Four arms per quadcopter, two of them mirror images, each need a lid over the trough that holds the motor's wires: 400,000 lids a year, and I want one part number.

Take the motor's axis as x = 0, with x negative toward the body, and the arm's top face as z = 0. The arm is 9 mm wide and centred on y = 0. At x −64 the trough meets the edge of a roof 2 mm thick that is hollow beneath; the gap between the walls there is 2.3 mm. From x −50 outward the trough is 6.6 wide. A boss at x −14, top at z −1.4, is cored for a 1.7 mm screw with a head 3.2 across and 1.4 high. The motor's bell has a radius of 9.25 mm, and the propeller passes 5 mm above the arm. Users may open it for repair. It sees outdoor use and finger pressure only.

One part number for left and right arms means a lid that is symmetrical about its long axis, so every feature sits on the centre line or in pairs. It is moulded in ABS, drawn along z.

The plate is 52.5 mm long and 1.2 mm thick with bevelled edges, and stops 11.2 mm from the motor's axis, clear of the bell. At the body end a tongue, 2.1 mm wide and 1 mm thick, reaches 1.3 mm under the arm's roof. It does the work of a second screw, which saves four screws per craft. The lid is hooked in at a slant and swung down.

The single screw sits in a 5.6 mm boss. Its seat is low enough for the head to end 0.2 mm below the plate's top face. Two lips, 1.2 mm deep, stand 0.12 mm inside the trough's walls and keep the long edges in line. A low strake runs along the top.

The model, in CadQuery:

```python
"""Arm cover."""

import math
import cadquery as cq

WALL = 1.2
CLEAR = 2.0
HEAD_ROOM = 3.6
ARM_W = 9
ARM_H = 11
ROOT_ROOF = 2
NECK_WALL = 3.35
NECK_LENGTH = 14
BEAM_LENGTH = 64
POD_R = 10
COVER_SCREW_BACK, COVER_SEAT_Z = 14, 9.6


def make_arm_cover():
    """One cover for all four arms, drawn from the motor's axis with its underside on z = 0."""
    start, end, half, inner = -BEAM_LENGTH + 0.3, -POD_R - 1.2, ARM_W / 2, ARM_W / 2 - WALL - 0.12
    screw, seat = (-COVER_SCREW_BACK, 0), COVER_SEAT_Z - ARM_H

    # plate with bevelled upper edges: its long profile crossed with its end profile
    section = (
        cq.Workplane("YZ", origin=(start, 0, 0))
        .polyline([(-half, 0), (half, 0), (half, 0.5), (half - 0.7, WALL), (0.7 - half, WALL), (-half, 0.5)])
        .close()
        .extrude(end - start)
    )
    cover = (
        cq.Workplane("XZ")
        .polyline([(start, 0), (end, 0), (end, 0.5), (end - 0.5, WALL), (start + 1.2, WALL), (start, 0.5)])
        .close()
        .extrude(half, both=True)
        .intersect(section)
    )

    # raised strake
    strake = (
        cq.Workplane("XY", origin=((start + end - 1) / 2, 0, WALL))
        .rect(end - start - 15, 4.4)
        .extrude(0.4, taper=math.degrees(math.atan2(0.5, 0.4)))
    )

    # lips inside the trough
    lip_start, lip_end = start + NECK_LENGTH, screw[0] - 4
    lips = (
        cq.Workplane("XY", origin=((lip_start + lip_end) / 2, 0, 0))
        .rarray(1, 2 * inner - 1, 1, 2)
        .rect(lip_end - lip_start, 1)
        .extrude(-1.2)
    )

    # tongue under the root's roof
    half_tongue = ARM_W / 2 - NECK_WALL - 0.1
    under = -ROOT_ROOF - 1.1
    tongue = (
        cq.Workplane("XZ")
        .polyline([
            (start, 0), (start + 1.8, 0), (start + 1.8, under),
            (start - 1.6, under), (start - 1.6, under + 1), (start, under + 1),
        ])
        .close()
        .extrude(half_tongue, both=True)
    )

    # screw boss
    boss = cq.Workplane("XY", origin=(*screw, seat)).circle((HEAD_ROOM + 2) / 2).extrude(-seat)

    return (
        cover.union(strake)
        .union(lips)
        .union(tongue)
        .union(boss)
        .copyWorkplane(cq.Workplane("XY", origin=(0, 0, WALL)))
        .pushPoints([screw])
        .cboreHole(CLEAR, HEAD_ROOM, WALL - (seat + 1))
    )


result = make_arm_cover()
```
